This shaft takes the drill's torque from the gear shaft to the chuck while it floats 70 up and down. Heights are from the gear shaft's lower face.

- The gear shaft's bore is splined from 15 to 560: module 6, 31 teeth, 176 inside the teeth. At 560 a step to 232 carries the floating shaft, a nut with M170 x 6 that locks with six M20 screws on a circle of 120. Its shoulder, 135 above the step, bears on this shaft's end.
- The chuck's upper face lies at -130 when down. It has an M170 x 6 box, 146 deep, and a 216 square cut from 254 round. Four round keys, 100 x 16, lie half in the chuck. An M8 screw, 25 above the chuck's upper face, holds each to this shaft. A wrench's socket slides on the square, and its square hole reaches 45 above the chuck.
- The float's upper stop is the gear shaft's lower face.
- A fixed water tube, 60 across, enters the top by 5 to 75. The nut's packings seal on it, and an O-ring 66 x 6 seals this shaft's end against the nut's shoulder.

Peak loads are 4,400 kN and 175 kN m, which also tightens the chuck. 12 a year.

Everything lies on one axis, so the sleeve is turned from 30CrNiMo8 bar, 970 long, with hobbed splines. It is bored and rough-turned before it is quenched and tempered; splines and threads are cut after that.

At the bottom is a threaded pin, 145 long, under a collar of 60. The collar has the chuck's 216 square and the other half of each key's seat. When the sleeve rises 70, the collar meets the gear shaft and stops it.

The splines run 505 at full depth, so at least 485 stay engaged. Rounded necks of 170 and 160 end them. The lower one carries pull and torque: 214 MPa with 183 of shear, 382 together. The upper one carries only the pull, 245 MPa.

The highest stress is in the 160 relief above the pin's thread, near 500 MPa by estimate, since the drive's torque preloads that joint. At a friction of 0.1 that torque alone gives 465 MPa with 111 of shear, 503 together; if half the pull comes on top, it is about 620. 42CrMo4 this thick is only sure of a yield of 500 to 550, which is too weak for the relief. That is why the sleeve is of 30CrNiMo8 and is hardened with its bore open: it is ordered with a yield of at least 800 MPa at the relief, 1.29 times the 620.

The water bore is 52. It opens to 64 over the top 80 for the tube, with a recess of 78 x 5 for the O-ring.

The part in build123d (millimetres):

```python
"""Drive sleeve, of 30CrNiMo8 with a yield of at least 800 MPa at the pin's relief. Its z = 0 is the pin's lower end, 275 below the gear shaft's lower face when the sleeve is down.

PIPE_TOP, SLEEVE_TOP and the names that end in _Z are heights over the floor under the machine.
"""

from math import cos, pi, radians, sin, tan
from build123d import *

PITCH = {3: 0.5, 4: 0.7, 6: 1, 8: 1.25, 10: 1.5, 12: 1.75, 16: 2, 20: 2.5, 24: 3, 18: 1.5, 22: 1.5, 33: 2, 60: 2}  # by thread diameter
LEAD_IN = 1
FLOAT = 70
PIPE_D, PIPE_TOP = 254, 800  # the drill pipe under the chuck: its diameter, and the height of its top
PIPE_FLATS = 216
PIPE_THREAD = 170
CASE_Z = (1340, 2040)
BACKLASH = 0.3
NOSE_T = 100
SHAFT_Z = CASE_Z[0] - NOSE_T
STEP_Z = 1800
SPLINE = (6, 31)
FLOAT_THREAD, FLOAT_THREAD_L, WATER_BORE, WASH_PIPE_D = 170, 130, 52, 60
SLEEVE_TOP = STEP_Z + 5 + FLOAT_THREAD_L
LOCK_PCD, LOCK_SCREWS = 120, 6
FACE_SEAL = (66, 6, 5)
CHUCK_L = 310
CHUCK_PIN = 145
PIN_NECK_D, PIN_NECK_L, PIN_NECK_R = 160, 20, 6  # the thread's relief under the collar
CHUCK_KEY_D = 100
CHUCK_KEY_T = 16
CHUCK_KEY_SCREW, CHUCK_KEY_HOLE = 8, (25, 0)  # the screw only keeps the key in its seat, and jacks it out by the tapped hole in its middle
SLEEVE_Z = PIPE_TOP + CHUCK_L - CHUCK_PIN
NECK_D, NECK_L, NECK_R = (170, 160), 65, 12
DRIVE_SLEEVE = [(PIPE_THREAD, CHUCK_PIN), (PIPE_D, SHAFT_Z - FLOAT - PIPE_TOP - CHUCK_L),
                (SPLINE[0] * (SPLINE[1] + 2), SLEEVE_TOP - FLOAT_THREAD_L - NECK_R - SHAFT_Z + FLOAT), (FLOAT_THREAD, FLOAT_THREAD_L + NECK_R)]
DRIVE_SLEEVE_BORE = [(WATER_BORE, SLEEVE_TOP - SLEEVE_Z - FLOAT - 10), (WASH_PIPE_D + 4, FLOAT + 10 - FACE_SEAL[2]), (FACE_SEAL[0] + 2 * FACE_SEAL[1], FACE_SEAL[2])]
UP, DOWN = (Align.CENTER, Align.CENTER, Align.MIN), (Align.CENTER, Align.CENTER, Align.MAX)
X = Vector(1, 0, 0)
Z = Vector(0, 0, 1)
CUT = Mode.SUBTRACT


def aim(point, way, across=None):
    """A place at point whose z looks along way, and whose x along across."""
    return Location(Plane(point, x_dir=across, z_dir=way))


def circle_of(pcd, count, start=0):
    return [(pcd / 2 * cos(radians(start + k * 360 / count)), pcd / 2 * sin(radians(start + k * 360 / count))) for k in range(count)]


def on(z, points):
    """Places on the face at z that looks up."""
    return [Pos(x, y, z) for x, y in points]


def contour(steps, inside=False):
    """(diameter, z) along steps of (diameter, length), with a lead-in on each edge that stands out, except at a groove."""
    way, points, z = -1 if inside else 1, [], 0
    sunk = [0 < k < len(steps) - 1 and way * d < min(max(way * s[0] for s in steps[:k]), max(way * s[0] for s in steps[k + 1:])) for k, (d, _) in enumerate(steps)]
    for k, (d, length) in enumerate(steps):
        for other, at, inward in ((k - 1, z, 1), (k + 1, z + length, -1)):
            proud = not 0 <= other < len(steps) or way * (d - steps[other][0]) > 4 * LEAD_IN and not sunk[other]
            points += [(d - 2 * way * LEAD_IN, at), (d, at + inward * LEAD_IN)][::inward] if proud and not sunk[k] else [(d, at)]
        z += length
    return points


def turned(outside, inside=None):
    """The half section of a turned piece along z, from its steps."""
    rim = contour(outside)
    core = contour(inside, True) if inside else [(0, 0), (0, rim[-1][1])]
    return Face(Wire.make_polygon([(d / 2, 0, z) for d, z in rim + core[::-1]]))


def height(steps, k=None):
    """Where step k begins, or the whole length."""
    return sum(length for _, length in steps[:k])


def tapped(d, depth):
    """A blind tapped hole at each current place."""
    Cylinder(d / 2, depth, align=DOWN, mode=CUT)
    Cylinder((d - PITCH[d]) / 2, depth + 3 * PITCH[d], align=DOWN, mode=CUT)


def seat(d, depth):
    """A bore with a lead-in at each current place."""
    Cylinder(d / 2, depth, align=DOWN, mode=CUT)
    Cone(d / 2 - LEAD_IN, d / 2 + LEAD_IN, 2 * LEAD_IN, align=DOWN, mode=CUT)


def gear(module, teeth):
    """A hobbed spur gear of 20 degrees, with a tooth on +x."""
    pitch, alpha, deep, tip_r = module * teeth / 2, radians(20), 1.25 * module, 0.2 * module
    half = pi * module / 4 - BACKLASH / 2
    corner = half + deep * tan(alpha) + tip_r * tan(pi / 4 - alpha / 2)  # the centre of the round on the hob's tooth
    low, arcs = deep - tip_r + tip_r * sin(alpha), 1 if teeth > 100 else 2  # so many arcs follow the fillet, and as many the involute

    def cut(u, depth, slope):
        """Where the hob's point at (u, depth) touches the gear; slope is that of its normal."""
        x, y, turn = pitch - depth, depth * slope, (u - depth * slope) / pitch
        return Vector(x * cos(turn) - y * sin(turn), x * sin(turn) + y * cos(turn))

    flank_slope = 1 / tan(alpha)
    top = sin(alpha) * ((((pitch + module) ** 2 - (pitch * cos(alpha)) ** 2) ** 0.5) - pitch * sin(alpha))
    root = [cut(corner - tip_r * sin(a), deep - tip_r + tip_r * cos(a), -tan(a)) for a in ((pi / 2 - alpha) * (k / 2 / arcs) ** 0.6 for k in range(2 * arcs + 1))]
    flank = [cut(half + depth * tan(alpha), depth, -flank_slope) for depth in (low - (low + top) * k / 2 / arcs for k in range(1, 2 * arcs + 1))]
    edges = []
    for k in range(teeth):
        rise = [Vector(p.X, -p.Y).rotate(Axis.Z, k * 360 / teeth) for p in root + flank]
        fall = [p.rotate(Axis.Z, k * 360 / teeth) for p in (root + flank)[::-1]]
        tooth = [*rise, (X * (pitch + module)).rotate(Axis.Z, k * 360 / teeth), *fall]
        edges += [Edge.make_three_point_arc(*tooth[i:i + 3]) for i in range(0, len(tooth) - 1, 2)]
        edges.append(Edge.make_line(fall[-1], Vector(root[0].X, -root[0].Y).rotate(Axis.Z, (k + 1) * 360 / teeth)))
    return Face(Wire(edges))


def toothed(steps, k, module, teeth):
    """The gaps between the teeth on step k."""
    with BuildSketch(Plane.XY.offset(height(steps, k))) as gaps:
        Circle(steps[k][0] / 2 + 1)
        add(gear(module, teeth), mode=CUT)
    return gaps.sketch


LOCK_HOLES = circle_of(LOCK_PCD, LOCK_SCREWS)
NECKS = [(NECK_D[0], height(DRIVE_SLEEVE, 2)), (NECK_D[1], height(DRIVE_SLEEVE, 3) + NECK_R - NECK_L)]  # diameter, lower end


def squared(length):
    """Mills the wrench's four flats, from z = 0 up."""
    with PolarLocations((PIPE_FLATS + 50) / 2, 4):
        Box(50, PIPE_D, length, align=UP, mode=CUT)


def on_flats(z):
    """A place on each of the wrench's flats: its z looks out of the flat, its x up."""
    return [aim((x, y, z), (x, y, 0), Z) for x, y in circle_of(PIPE_FLATS, 4)]


with BuildPart() as sleeve:
    revolve(turned(DRIVE_SLEEVE, DRIVE_SLEEVE_BORE), Axis.Z)
    with BuildSketch(Plane.XZ):
        with Locations(*[(d / 2, z) for d, z in NECKS]):
            RectangleRounded(PIPE_D / 2, NECK_L, NECK_R, align=Align.MIN)
        with Locations((PIN_NECK_D / 2, CHUCK_PIN - PIN_NECK_L)):
            RectangleRounded(PIPE_D / 2, PIN_NECK_L, PIN_NECK_R, align=Align.MIN)
    revolve(axis=Axis.Z, mode=CUT)
    extrude(toothed(DRIVE_SLEEVE, 2, *SPLINE).moved(Pos(0, 0, NECK_L - NECK_R)), DRIVE_SLEEVE[2][1] - 2 * NECK_L + 3 * NECK_R, mode=CUT)
    squared(height(DRIVE_SLEEVE, 2))
    with Locations(*on_flats(CHUCK_PIN)):
        seat(CHUCK_KEY_D, CHUCK_KEY_T)
        with Locations((*CHUCK_KEY_HOLE, -CHUCK_KEY_T)):
            tapped(CHUCK_KEY_SCREW, 2 * CHUCK_KEY_SCREW)
    with Locations(*on(height(DRIVE_SLEEVE), LOCK_HOLES)):
        tapped(20, 44)

result = sleeve.part
```
